This is the backbone of a robot hand's palm, on which four fingers, a thumb and a spreading rocker turn, and past which fifteen 0.7 mm tendons run from the wrist. From the middle of the palm's width, 2 above the heel's lower end (x to the thumb, y back from the palm's face, z to the fingers, mm), the finger roots straddle it from y 10.6 to 19.2 on 2.95 pins at x/z 32/96, 9/100.5, −12/96.5 and −32/91.5; the rocker's pin is at −7/78, and the screw that holds the middle finger's spread link to the frame's back at −0.6/91.1; the thumb's drum, 28 long on 6 mm bearings, is centred at 26/7/32 and slanted 30°; a front plate ends at y 2. Wrist brackets 80 apart hold it by M3 screws at y 15, z 22 and 38 left, 12.5 and 45 right, and a strut presses its back (y 19) with 250 N at z 4 to 8.6. Each finger's two flexors pull about 35 N each at y 3.8. Five a year, indoors.

The flexors pull far in front of the back, so they try to fold the palm forward. A flat plate 4 mm thick would be too limp; from each finger's pin I run a rib toward the heel, which makes the frame 8.2 mm deep there. That also leaves 0.4 mm of end play in the roots' 8.6 mm slots. I still estimate 10 to 12 MPa at full grip, about all that PLA bears for good, and accept it as the limit.

The heel is a solid bar from y 2 to 19, where the strut presses. It is slotted for the tendons, and steel pins take their turns. Two lugs carry the thumb's bearings on the slanted axis. Rails along the sides hold the brackets' inserts, and four posts support the front plate, the two beside the outer knuckles being 7 mm thick.

So many features in one piece, five times a year, call for printing. It lies on its flat back, and the bearing and pin seats are reamed afterwards.

The model, in CadQuery:

```python
"""Palm frame.

A yoke is a finger's root. The thumb's cross is its drum, and CMC 1 is the drum's axis.
Guide bushes and the front and middle rods lead the tendons from the motors to the heel; a soft pad covers the front plate.
"""

import math
import cadquery as cq

PILOT_2 = 1.7
INSERT_3, INSERT_4 = (4, 4), (5, 6)  # pilot diameter, which is the size of the hole, and length; the knurls stand 0.6 over it and melt in
PRESS, BEARING_PRESS = 0.04, 0.03  # what a seat is smaller than its insert or plug, and than its bearing
SLIP = 0.3  # round a pin, rod or nut in a hole that is left as printed
LEAD_IN = 0.3
TENDON = 0.7
THUMB_GROOVE_R = 6.9
THUMB_ARM = THUMB_GROOVE_R + TENDON / 2
BEARING_D = 6
BEARING_FLANGE = (7.5, 0.6)
FORK_IN = 4.7
FORK_OUT = 8
HEAD_WAY = 4.2
FLANGE_FLOAT = 0.1  # the outer rings are pressed home to let the axle in, and its screws draw them back in their light seats: the print's scatter sets no preload
CHEEK_IN = FORK_IN + BEARING_FLANGE[1] + FLANGE_FLOAT
SPREAD_DROP = 10
TANG_R = 3.4
TANG_Y = (-1.2, 1.6)
YOKE_PLAY = 0.2
LUG_X = -8
LUG_Z = -1.5
PIVOT_L = 16
PIVOT_SEAT = 2.93
PLATE_T = 2
FRAME_Y = (15, 19)
FRAME_HALF = 40
KNUCKLE_Y = 9
FINGERS = {  # knuckle x, z
    "index": (32, 106),
    "middle": (9, 110.5),
    "ring": (-12, 106.5),
    "little": (-32, 101.5),
}
HEEL_Z, HEEL_PIN = (-2, 9), (15, 3, 4)  # pin: y, z, diameter
HEEL_SLOT_Y, HEEL_MOUTH = (9.6, 11.5), (6, 0.4)  # floor of the front slots and roof of the rear ones; radius and widening of their mouths
HEEL_DOWEL_Z, HEEL_DOWEL_L = 8, 10  # a tendon that turns aside as it leaves the heel does so on a steel dowel
SPREAD_DOWEL = (28.3, 11.5)
BIG_SCREWS = [(2.5, 3.2), (33, 3.2)]
SMALL_SCREWS = [(-26.5, 2), (20.5, 0.5)]
POSTS, POST_D = [(-38.5, 78), (-39.5, 52), (-2, 66), (37, 74)], (7, 5, 5, 7)  # under the pad; the two beside the outer knuckles take the plate's bending
LUG_PALM_Y, LUGS_LEFT, LUGS_RIGHT = 15, (22, 38), (12.5, 45)
RAIL_Y, RAIL_W, RAIL_PAST = 8.6, 7.4, 4.5  # the lugs' inserts lie in rails that grow from the heel: front, width, and length past an insert's axis
CREST_DROP, RIB_HALF, RIB_FOOT_HALF = 17, 5.5, 4  # from a knuckle to the root of its lobe; half a rib's width there and at its foot
RIB_FEET = {"index": (FRAME_HALF - RIB_FOOT_HALF, LUGS_RIGHT[1]), "middle": (6.5, 40), "ring": (-16.5, HEEL_Z[1]), "little": (RIB_FOOT_HALF - FRAME_HALF, LUGS_LEFT[1])}  # x and z
THUMB_SLANT = 30
THUMB_AXIS = (6.5, 7, 41)
DRUM_HALF = 14
DRUM_END_R = 5.1
DRUM_GROOVE_Z = -11.2
CROSS_LEVELS = (-THUMB_ARM, 0, THUMB_ARM)  # where three tendons cross CMC 1
EAR_Z = (DRUM_HALF + CHEEK_IN - FORK_IN, DRUM_HALF + FORK_OUT - FORK_IN)
THUMB_PIN_D, THUMB_PIN_Y = 3, (0.6, 16.6)  # shut in between plate and frame
THUMB_PINS = list(zip((-18.5, -23.5, -28.5, -33.5), (DRUM_GROOVE_Z, *CROSS_LEVELS)))  # x, and z of the tendon that leaves each
LINK_L = 18
LINK_SLANT = 5  # the middle finger's
LINK_BOSS_Y = 13
ROCKER_AT = (-7, 78)
ROCKER_EAR = (21, -3)
ROCKER_BOSS = 7
ROCKER_HUB = 4.8
SPREAD_TENDON_Y = 1.9
COLUMNS = (-29, 0, 29)
IDLER_X = 7.5
IDLER_D = 8
SLOT = 1.6
CHANNELS = {"little": -28, "thumb": -14, "ring": 0, "middle": 14, "index": 28}
SHEAVE_GROOVE_D = 5.6
STRAND = SHEAVE_GROOVE_D / 2 + TENDON / 2
LONG_FLEXOR_X = {"index": 21.5, "thumb": -7}  # where these two pass under the middle rod
X, Y, Z = cq.Vector(1, 0, 0), cq.Vector(0, 1, 0), cq.Vector(0, 0, 1)
THUMB_BASE = cq.Plane(cq.Location((0, 0, 0), (0, 1, 0), THUMB_SLANT) * cq.Location(THUMB_AXIS))  # in the palm

IDLER_WRAP = IDLER_D / 2 + TENDON / 2 + 0.05
FRONT_X = [c + dx for c in COLUMNS for dx in (-IDLER_X - IDLER_WRAP, -IDLER_X + IDLER_WRAP, IDLER_X + IDLER_WRAP)]  # the nine front tendons
HEEL_FRONT = {"thumb out": FRONT_X[1], "ring": FRONT_X[3], "thumb up": FRONT_X[4], "thumb down": FRONT_X[5], "middle": 13.4}
HEEL_OVER = {"thumb in": FRONT_X[2], "spread open": 29, "spread shut": 34.5}  # these turn on the heel pin
HEEL_DOWELS = {"thumb out": 1, "thumb up": 1, "thumb down": -1, "middle": 1}  # side of its tendon on which each stands
ROD_DRIFT = {"middle": -1.5}  # this one crosses the front rod aslant, on its straight way from the guide bush
HEEL_REAR = {**{f: CHANNELS[f] - STRAND for f in FINGERS}, "thumb": CHANNELS["thumb"] + STRAND, **{f"{d} flexor": x for d, x in LONG_FLEXOR_X.items()}}
INDEX_WAY_Y, EYELET_Z, EYELET_FLARE = 14.3, (53, 57), (4, 30)  # the index's flexors pass behind the thumb, through its lower lug and an eyelet with trumpets (radius, turn)


def block(x, y, z, at="XY"):
    """A box between two values on each axis."""
    return (
        cq.Workplane(at)
        .workplane(offset=z[0])
        .moveTo(sum(x) / 2, sum(y) / 2)
        .rect(x[1] - x[0], y[1] - y[0])
        .extrude(z[1] - z[0])
    )


def boss(at, way, d, length):
    return cq.Workplane(obj=cq.Solid.makeCylinder(d / 2, length, cq.Vector(at), way))


def bore(at, way, d, depth, mouth=0):
    """A hole from a face inward; mouth is the diameter of its 90 degree countersink or lead-in."""
    hole = boss(at, way, d, depth)
    if mouth:
        hole = hole.union(cq.Solid.makeCone(mouth / 2, d / 2, (mouth - d) / 2, cq.Vector(at), way))
    return hole


def outline(corners):
    """A polygon; a corner is (u, v) or (u, v, its own radius)."""
    shape = cq.Sketch().polygon([c[:2] for c in (*corners, corners[0])])
    for c in corners:
        if len(c) > 2:
            shape = shape.reset().vertices(cq.selectors.NearestToPointSelector((c[0], c[1], 0))).fillet(c[2])
    return shape.reset()


def along_y(sketch, span):
    """Extrudes a sketch in (x, z) between two values of y."""
    return cq.Workplane("XZ", origin=(0, span[1], 0)).placeSketch(sketch).extrude(span[1] - span[0])


def teardrop(y, z, d, half):
    """A lying hole along x with a 45 degree roof toward the front."""
    r = d / 2
    roof = (
        cq.Workplane("YZ", origin=(-half, y, z))
        .polyline([(-0.7 * r, -0.7 * r), (-0.7 * r, 0.7 * r), (-1.2 * r, 0.2 * r), (-1.2 * r, -0.2 * r)])
        .close()
        .extrude(2 * half)
    )
    return bore((-half, y, z), X, d, 2 * half).union(roof)


def flare(at, way, d, radius, turn):
    """The trumpet at the mouth of a tendon's upright hole, in which it may bend by turn; way leads into the hole."""
    wall = [(d / 2 + radius * (1 - math.cos(a)), radius * (math.sin(math.radians(turn)) - math.sin(a))) for a in (math.radians(turn * k / 2) for k in range(3))]
    return (
        cq.Workplane(cq.Plane(at, X, X.cross(way)))
        .moveTo(*wall[0])
        .threePointArc(wall[1], wall[2])
        .lineTo(wall[2][0], -radius / 2)
        .lineTo(0, -radius / 2)
        .lineTo(0, wall[0][1])
        .close()
        .revolve(360, (0, 0, 0), (0, 1, 0))
    )


def bearing_seat(at, way):
    """A hole through a cheek from inside the fork, where the bearing's flange lies; reamed after printing."""
    return bore(at, way, BEARING_D - BEARING_PRESS, FORK_OUT - CHEEK_IN + 0.1, BEARING_D + LEAD_IN)


PIN_WRAP = THUMB_PIN_D / 2 + TENDON / 2 + 0.05


def heel_slot(x, span, aslant=0):
    """A tendon's slot up the heel, with a rounded upper mouth; aslant widens its foot."""
    (radius, wider), half, (foot, top) = HEEL_MOUTH, SLOT / 2, HEEL_Z
    start = top - math.sqrt(2 * radius * wider)
    return (
        cq.Workplane("XZ", origin=(0, span[1], 0))
        .moveTo(x - half, start)
        .lineTo(x - half, foot)
        .lineTo(x + half + aslant, foot)
        .lineTo(x + half, start)
        .radiusArc((x + half + wider, top), radius)
        .lineTo(x - half - wider, top)
        .radiusArc((x - half, start), radius)
        .close()
        .extrude(span[1] - span[0])
    )


def index_mouth(x):
    """The height at which an index flexor enters the thumb's slanted lower lug."""
    face = THUMB_BASE.toWorldCoords((0, 0, -EAR_Z[1]))
    return face.z + (face.x - x + SLOT / 2) * math.tan(math.radians(THUMB_SLANT))


PIVOT_PAD_Y, ROCKER_PAD_Y = KNUCKLE_Y + TANG_Y[1] + YOKE_PLAY, FRAME_Y[1] + ROCKER_HUB - PIVOT_L
SPREAD_DOWEL_SEAT = THUMB_PIN_D - 0.02

front, back = FRAME_Y
pin_y, pin_z, pin_d = HEEL_PIN
crest = []
for x, z in FINGERS.values():
    crest += [(x + 7.5, z - CREST_DROP, 1), (x + 3, z - 6.5, 2.5), (x - 3, z - 6.5, 2.5), (x - 7.5, z - CREST_DROP, 1)]

frame = along_y(outline([(-FRAME_HALF, HEEL_Z[0]), (FRAME_HALF, HEEL_Z[0]), (FRAME_HALF, 84, 2), *crest, (-FRAME_HALF, 81)]), FRAME_Y)
frame = frame.union(along_y(outline([(-FRAME_HALF + 1, HEEL_Z[0]), (FRAME_HALF, HEEL_Z[0]), (FRAME_HALF, HEEL_Z[1]), (-FRAME_HALF + 1, HEEL_Z[1], 3)]), (PLATE_T, front)))
for finger, (x, z) in FINGERS.items():
    (foot_x, foot_z), root, pin = RIB_FEET[finger], z - CREST_DROP, z - SPREAD_DROP
    rib = outline([(foot_x - RIB_FOOT_HALF, foot_z), (foot_x + RIB_FOOT_HALF, foot_z), (x + RIB_HALF, root),
                   (x + TANG_R, pin), (x - TANG_R, pin), (x - RIB_HALF, root)])
    frame = frame.union(along_y(rib, (PIVOT_PAD_Y, front)))
    frame = frame.union(boss((x, PIVOT_PAD_Y, pin), Y, 2 * TANG_R, front - PIVOT_PAD_Y))
    frame = frame.cut(bore((x, PIVOT_PAD_Y, pin), Y, PIVOT_SEAT, back - PIVOT_PAD_Y, PIVOT_SEAT + 2 * LEAD_IN))
frame = frame.union(boss((ROCKER_AT[0], ROCKER_PAD_Y, ROCKER_AT[1]), Y, ROCKER_BOSS, front - ROCKER_PAD_Y))
frame = frame.cut(bore((ROCKER_AT[0], back, ROCKER_AT[1]), -Y, PIVOT_SEAT, back - ROCKER_PAD_Y, PIVOT_SEAT + 2 * LEAD_IN))
for (x, z), size in zip(POSTS, POST_D):
    frame = frame.union(boss((x, PLATE_T, z), Y, size, back - PLATE_T))
for x, z in POSTS + SMALL_SCREWS:
    frame = frame.cut(bore((x, PLATE_T, z), Y, PILOT_2, 7))
for x, z in BIG_SCREWS:
    frame = frame.cut(bore((x, PLATE_T, z), Y, INSERT_4[0] - PRESS, 7.5))

# bearing lugs of CMC 1
for side, root in ((-1, 10), (1, 5)):
    ear = outline([(-4.5, front - THUMB_AXIS[1]), (-4.5, -4.5, 4.4), (4.2, -4.5, 3.9), (root, front - THUMB_AXIS[1])])
    frame = frame.union(cq.Workplane(THUMB_BASE).workplane(offset=side * EAR_Z[0]).placeSketch(ear).extrude(side * (EAR_Z[1] - EAR_Z[0])))
    frame = frame.cut(bearing_seat(THUMB_BASE.toWorldCoords((0, 0, side * EAR_Z[0])), THUMB_BASE.zDir * side))
frame = frame.cut(bore(THUMB_BASE.toWorldCoords((0, 0, -DRUM_HALF - 4)), -THUMB_BASE.zDir, HEAD_WAY, 30))  # driver's way to the lower one

# seats for the wrist brackets' screws; the upper right one, beside the thumb's cross, is only pressed toward the frame's back
inner = FRAME_HALF - RAIL_W
frame = frame.union(block((-FRAME_HALF, -inner), (RAIL_Y, front), (HEEL_Z[1] - 3, LUGS_LEFT[1] + RAIL_PAST)))
rail = outline([(SPREAD_DOWEL[0] - 2.5, HEEL_Z[1]), (FRAME_HALF, HEEL_Z[1]), (FRAME_HALF, LUGS_RIGHT[0] + RAIL_PAST), (inner - 2, LUGS_RIGHT[0] + RAIL_PAST),
                (SPREAD_DOWEL[0] - 2.5, SPREAD_DOWEL[1] + 2)])
frame = frame.union(along_y(rail, (RAIL_Y, front)))
frame = frame.union(block((inner + 1, FRAME_HALF), (LUG_PALM_Y - 4, front), (LUGS_RIGHT[1] - RAIL_PAST, LUGS_RIGHT[1] + RAIL_PAST)))
for side, lugs in ((-1, LUGS_LEFT), (1, LUGS_RIGHT)):
    for z in lugs:
        frame = frame.cut(bore((side * FRAME_HALF, LUG_PALM_Y, z), X * -side, INSERT_3[0] - PRESS, 5.6))

ways = HEEL_REAR["index flexor"], HEEL_REAR["index"]
frame = frame.union(block((ways[0] - 3, ways[1] + 3), (INDEX_WAY_Y - 3, front), EYELET_Z))
for x in ways:
    frame = frame.cut(bore((x, INDEX_WAY_Y, HEEL_Z[1]), Z, SLOT, EYELET_Z[1] - HEEL_Z[1]))
    frame = frame.cut(flare(cq.Vector(x, INDEX_WAY_Y, index_mouth(x)), Z, SLOT, *EYELET_FLARE))
    frame = frame.cut(flare(cq.Vector(x, INDEX_WAY_Y, EYELET_Z[1]), -Z, SLOT, *EYELET_FLARE))
frame = frame.cut(bore(THUMB_BASE.origin, THUMB_BASE.zDir, 2 * (DRUM_END_R + SLIP), DRUM_HALF))  # room for the cross's end
for x, z in THUMB_PINS:
    p = THUMB_BASE.toWorldCoords((x, 0, z - PIN_WRAP))
    frame = frame.union(boss((p.x, front - 1.5, p.z), Y, 2 * THUMB_PIN_D, 1.5))
    frame = frame.cut(bore((p.x, front - 1.5, p.z), Y, THUMB_PIN_D + SLIP, THUMB_PIN_Y[1] - front + 1.5, THUMB_PIN_D + SLIP + 2 * LEAD_IN))

# tendon slots in the heel, and its steel pins
half, (floor, roof) = SLOT / 2, HEEL_SLOT_Y
for name, x in HEEL_FRONT.items():
    frame = frame.cut(heel_slot(x, (0, floor), -ROD_DRIFT.get(name, 0)))
frame = frame.cut(block((HEEL_FRONT["thumb down"] - 2.8, HEEL_FRONT["middle"]), (0, floor), (HEEL_Z[0], 4)))  # runs into the driver's way
frame = frame.cut(block((HEEL_FRONT["thumb down"], HEEL_FRONT["middle"]), (0, floor), HEEL_Z))
for name, side in HEEL_DOWELS.items():
    frame = frame.cut(bore((HEEL_FRONT[name] + side * PIN_WRAP, PLATE_T, HEEL_DOWEL_Z), Y, THUMB_PIN_D + SLIP, THUMB_PIN_Y[0] + HEEL_DOWEL_L - PLATE_T))
x = HEEL_OVER["thumb in"]
frame = frame.cut(block((x - half, x + half), (6.5, back), (HEEL_Z[0], 7)))
for x in HEEL_REAR.values():
    frame = frame.cut(block((x - half, x + half), (front, back), (HEEL_Z[0], pin_z)))
    frame = frame.cut(heel_slot(x, (roof, front)))
frame = frame.cut(block((HEEL_OVER["spread open"] - 1.6, HEEL_OVER["spread shut"] + 2.6), (roof + 1, back), (HEEL_Z[0], pin_z)))

# a spread tendon's straight run from the back of the heel pin: the opening one to its dowel, the shutting one to the rocker
for name, x, z in (
    ("spread open", SPREAD_DOWEL[0] + PIN_WRAP, SPREAD_DOWEL[1]),
    ("spread shut", ROCKER_AT[0] + ROCKER_EAR[0], ROCKER_AT[1] + ROCKER_EAR[1]),
):
    start = cq.Vector(HEEL_OVER[name], pin_y + (pin_d + TENDON) / 2, pin_z)
    way = cq.Vector(x, back + SPREAD_TENDON_Y, z) - start
    run = cq.Plane(start, Y.cross(way), way)
    frame = frame.cut(block((-half - 0.1, half + 0.1), (-half, back - front), (-1, way.Length), run))
frame = frame.cut(bore((SPREAD_DOWEL[0], back, SPREAD_DOWEL[1]), -Y, SPREAD_DOWEL_SEAT, back - RAIL_Y, SPREAD_DOWEL_SEAT + 2 * LEAD_IN))
frame = frame.cut(teardrop(pin_y, pin_z, pin_d + SLIP, FRAME_HALF))

# the middle finger's spread link ends on the frame
x, z = FINGERS["middle"]
x += LUG_X - LINK_L * math.sin(math.radians(LINK_SLANT))
z += LUG_Z - LINK_L * math.cos(math.radians(LINK_SLANT))
frame = frame.union(boss((x, LINK_BOSS_Y, z), Y, ROCKER_BOSS, back - LINK_BOSS_Y))
frame = frame.cut(bore((x, back, z), -Y, PILOT_2, back - LINK_BOSS_Y))

result = frame
```
